All cables between a gantry and its control cabinet part at one place, at the rear of the machine, on a panel that stands on a level frame. It holds nine sockets with M16 x 1.5 barrels, 15 mm long from the panel's outer face, each with a hexagon 19 mm across flats on both sides. People plug in M12 connectors about 16 mm across by hand, and a cable may be tugged with 100 N. Inside, cables lead forwards from the sockets. The panel is also the earthing point: one M4 ring terminal comes from the cabinet on the outside, and three wires leave on the inside. M5 screws enter the frame from above. The space is 120 mm wide and 130 mm high. The hall is dry; 200 panels are built a year.

Nine sockets on an upright face and a foot on the frame make a simple angle, so I laser cut it from 4 mm S235 and bend it once. It is 102 mm wide and 110 mm high, with a 45 mm foot.

The sockets stand in three rows of three at 32 mm pitch, which leaves 16 mm between connectors for fingers. The holes are 16.2 mm. A 100 N tug on the top row strains the panel most across the lowest row of holes, 64 mm below, with 6.4 N m; over (102 - 3 x 16.2) x 4² / 6 = 142 mm³ that is 45 MPa, well within mild steel.

Two M5 holes lie 42 mm either side of the middle, outside the columns of sockets, so a key reaches them from above past the cables.

Four M4 earth threads use the free spots between the sockets, and 4 mm of steel gives them enough thread. The panel is powder coated with these spots masked, since a terminal on paint would not conduct.

The model, in build123d:

```python
"""Socket panel."""

import math
from collections import namedtuple
from build123d import *

BRACKET_T = 4
PANEL_W = 102
PANEL_H = 110
PANEL_R = 4
PANEL_FOOT = 45
PANEL_SCREW = (42, -30)
SOCKET_PITCH = 32
SOCKET_MID = 60
SOCKET_HOLE = 16.2
PITCH = {3: 0.5, 4: 0.7, 5: 0.8, 6: 1}  # ISO metric coarse
CLEAR = {3: 3.4, 4: 4.5, 5: 5.5, 6: 6.6}  # ISO 273 medium
COUNTERBORE = {3: 6, 4: 7.5, 5: 9.5, 6: 11}
COUNTERSINK = {4: 9}  # ISO 10642
UP = (0, 0, 1)
FRONT = (0, -1, 0)
REAR = (0, 1, 0)
HANG = (Align.CENTER, Align.CENTER, Align.MAX)
BOTH = (-1, 1)
Holes = namedtuple("Holes", "kind size way points depth through sink along", defaults=(False, 0, None))
DOWEL_SLOT_L = 7  # length of a slot for a dowel; this panel has none


def facing(point, way):
    return Plane(point, z_dir=way).location


def drilled_depth(holes):
    return holes.depth + (0 if holes.through else 3 * PITCH[holes.size])


def slot_mouths(holes):
    with BuildSketch(*[Plane(point, holes.along, holes.way) for point in holes.points], mode=Mode.PRIVATE) as face:
        SlotOverall(DOWEL_SLOT_L, holes.size)
    return face.sketch


def drill(table):
    """Cuts each pattern of the table from the part that is being built."""
    for holes in table.values():
        if holes.kind == "slot":
            extrude(slot_mouths(holes), amount=-holes.depth, mode=Mode.SUBTRACT)
            continue
        with Locations(*[facing(point, holes.way) for point in holes.points]):
            bore = holes.size if holes.kind in ("tap", "ream") else CLEAR[holes.size]
            Cylinder(bore / 2, holes.depth, align=HANG, mode=Mode.SUBTRACT)
            if holes.kind == "tap" and not holes.through:
                Cylinder((holes.size - PITCH[holes.size]) / 2, drilled_depth(holes), align=HANG, mode=Mode.SUBTRACT)
            if holes.kind == "ream" and not holes.through:
                Cylinder((round(holes.size) - 0.2) / 2, holes.depth + 1, align=HANG, mode=Mode.SUBTRACT)
            if holes.kind == "countersunk":
                Cone(0, COUNTERSINK[holes.size] / 2, COUNTERSINK[holes.size] / 2, align=HANG, mode=Mode.SUBTRACT)
            if holes.sink:
                Cylinder(COUNTERBORE[holes.size] / 2, holes.sink, align=HANG, mode=Mode.SUBTRACT)


def outline(corners):
    """A face through the corners (x, y) or (x, y, radius)."""
    if sum(a[0] * b[1] - b[0] * a[1] for a, b in zip(corners, corners[1:] + corners[:1])) < 0:
        corners = corners[::-1]
    with BuildSketch(mode=Mode.PRIVATE) as face:
        Polygon(*[corner[:2] for corner in corners], align=None)
        for x, y, radius in (corner for corner in corners if len(corner) == 3):
            fillet(face.vertices().sort_by_distance((x, y, 0))[0], radius)
    return face.sketch


def angle(a, b, t):
    """Section of a sheet angle with its outer corner at the origin and legs to x = a and y = b."""
    tx, ty = math.copysign(t, a), math.copysign(t, b)
    return outline([(0, 0, 2 * t), (a, 0), (a, ty), (tx, ty, t), (tx, b), (0, b)])


def panel_sockets():
    """Centres as x and z. The columns, from -x on, serve the gantry's X, Z and Y axes; the rows, from the lowest up, their encoders, motor power and sensors."""
    return [(a * SOCKET_PITCH, SOCKET_MID + b * SOCKET_PITCH) for b in (-1, 0, 1) for a in (-1, 0, 1)]


def panel_holes():
    half = SOCKET_PITCH / 2
    return {
        "frame": Holes("clear", 5, UP, [(s * PANEL_SCREW[0], PANEL_SCREW[1], BRACKET_T) for s in BOTH], BRACKET_T, True),
        "earth": Holes("tap", 4, FRONT, [(a * half, -BRACKET_T, SOCKET_MID + b * half) for a, b in ((-1, -1), (-1, 1), (1, -1))], BRACKET_T, True),
        "cabinet earth": Holes("tap", 4, REAR, [(half, 0, SOCKET_MID + half)], BRACKET_T, True),
    }


with BuildPart() as part:
    with BuildSketch(Plane.YZ):
        add(angle(-PANEL_FOOT, PANEL_H, BRACKET_T))
    extrude(amount=PANEL_W / 2, both=True)
    fillet(part.edges().filter_by(Axis.Y).group_by(Axis.Z)[-1] + part.edges().filter_by(Axis.Z).group_by(Axis.Y)[0], PANEL_R)
    with BuildSketch(Plane.XZ):
        with Locations(*panel_sockets()):
            Circle(SOCKET_HOLE / 2)
    extrude(amount=BRACKET_T, mode=Mode.SUBTRACT)
    drill(panel_holes())

result = part.part
```
